The replaceable cutting end of a hand glass cutter holds the wheel and brings oil to it. Datum: the centre of its back face.

- Stem: 3.47 mm round with a 1.8 mm oil bore, reaching 8 mm into the head. It has a flat, 1.4 mm off the axis and centred 3.5 mm from the back, for an M2.5 x 5 dog-point screw.
- The back meets a brass rim, 5.2 mm inside and 7 mm outside, and carries a 4.8 mm spring.
- Wheel: carbide, 3.2 x 1 mm, on a 1 x 4 mm dowel pin. It must stay upright and spin freely.
- Oil arrives through 2.5 mm felt cord that touches the wheel's rim.
- Scoring force up to 60 N, leaning up to 40 degrees; only the wheel may touch the glass.
- The head slides along a ruler, with the score no more than 3 mm from it.
- At most 30 mm long and 16 mm wide.
- Make 20,000 a year, plus spares.

The ruler sets the thickness: 5 mm puts the wheel 2.5 mm from the edge and leaves 0.75 mm of steel beside the stem's socket. C45 flat bar is milled to outline, slit, reamed and nickel plated against rust.

The slot is 1.04 mm wide, so the wheel has 0.04 mm of play. The axle stands at the centre of the tip's 1.1 mm radius, so the wheel projects 0.5 mm all round it. The longer slope comes parallel to the glass at 39 degrees of lean, which keeps the steel clear at 40.

The dowel goes into a reamed hole, and the mouths are staked over its ends. A heavy press fit would strain the 0.6 mm of steel round it.

The stem butts on the socket's floor. From there a 2.3 mm hole, set 0.5 mm toward the wheel's side, squeezes the felt so that it meters the oil. The screw enters from the edge and sits 0.6 mm below it.

The model, in CadQuery:

```python
"""Head."""

import math
import cadquery as cq

GUIDE_D = 3.5
HEAD_W, HEAD_T, FAR_EDGE_L, NEAR_EDGE_L = 14, 5, 20.8, 18.2
APEX_X, APEX_Y, TIP_R, CORNER_R, HEAD_EDGE = -25.4, 1.8, 1.1, 0.6, 0.2
SLOT_W, SLOT_X = 1.04, -19
SOCKET_L = 8  # reamed to GUIDE_D for the stem, which butts on its floor
OIL_HOLE_D, OIL_HOLE_L, OIL_HOLE_Y = 2.3, 22.6, 0.5  # leads to the wheel's rim
SCREW_X = -3.5  # tapped hole in the far edge
STAKE_D, STAKE_L = 0.8, 0.4  # the axle slips into a reamed hole, whose mouths are then staked over its ends
AXLE_D = 1
SCREW_D = 2.5
FAR_SLOPE = cq.Vector(-FAR_EDGE_L - APEX_X, HEAD_W / 2 - APEX_Y, 0).normalized()
NEAR_SLOPE = cq.Vector(-NEAR_EDGE_L - APEX_X, -HEAD_W / 2 - APEX_Y, 0).normalized()
AXLE = cq.Vector(APEX_X, APEX_Y, 0) + (FAR_SLOPE + NEAR_SLOPE) * (TIP_R / FAR_SLOPE.cross(NEAR_SLOPE).Length)


def drill_point(d, angle=118):
    """Length of a cone over a diameter."""
    return d / 2 / math.tan(math.radians(angle / 2))


def head_outline():
    """Corners of the head: (x, y, radius)."""
    return [(0, HEAD_W / 2, CORNER_R), (-FAR_EDGE_L, HEAD_W / 2, CORNER_R), (APEX_X, APEX_Y, TIP_R),
            (-NEAR_EDGE_L, -HEAD_W / 2, CORNER_R), (0, -HEAD_W / 2, CORNER_R)]


mouth_d = STAKE_D

head = (
    cq.Workplane("XY")
    .polyline([(x, y) for x, y, _ in head_outline()])
    .close()
    .extrude(HEAD_T / 2, both=True)
)
for x, y, radius in head_outline():
    head = head.edges("|Z").edges(cq.selectors.NearestToPointSelector((x, y, 0))).fillet(radius)
head = head.faces("|Z").edges().fillet(HEAD_EDGE)

slot = (
    cq.Workplane("XY", origin=(SLOT_X - HEAD_W, 0, 0))
    .box(HEAD_W, 2 * HEAD_W, SLOT_W, centered=(False, True, True))
)
axle_hole = (
    cq.Workplane("XY", origin=AXLE.toTuple())
    .circle(mouth_d / 2)
    .extrude(HEAD_T, both=True)
    .circle(AXLE_D / 2)
    .extrude(HEAD_T / 2 - STAKE_L, both=True)
)
socket = cq.Workplane("YZ").circle(GUIDE_D / 2).extrude(-SOCKET_L)
oil_hole = (
    cq.Workplane("XZ", origin=(0, OIL_HOLE_Y, 0))
    .polyline([(0, 0), (0, OIL_HOLE_D / 2), (-OIL_HOLE_L, OIL_HOLE_D / 2),
               (-OIL_HOLE_L - drill_point(OIL_HOLE_D), 0)])
    .close()
    .revolve(360, (0, 0, 0), (1, 0, 0))
)
screw_hole = (
    cq.Workplane("XZ", origin=(SCREW_X, HEAD_W / 2, 0))
    .circle(SCREW_D / 2)
    .extrude(HEAD_W / 2)
)

result = head.cut(slot).cut(axle_hole).cut(socket).cut(oil_hole).cut(screw_hole)
```
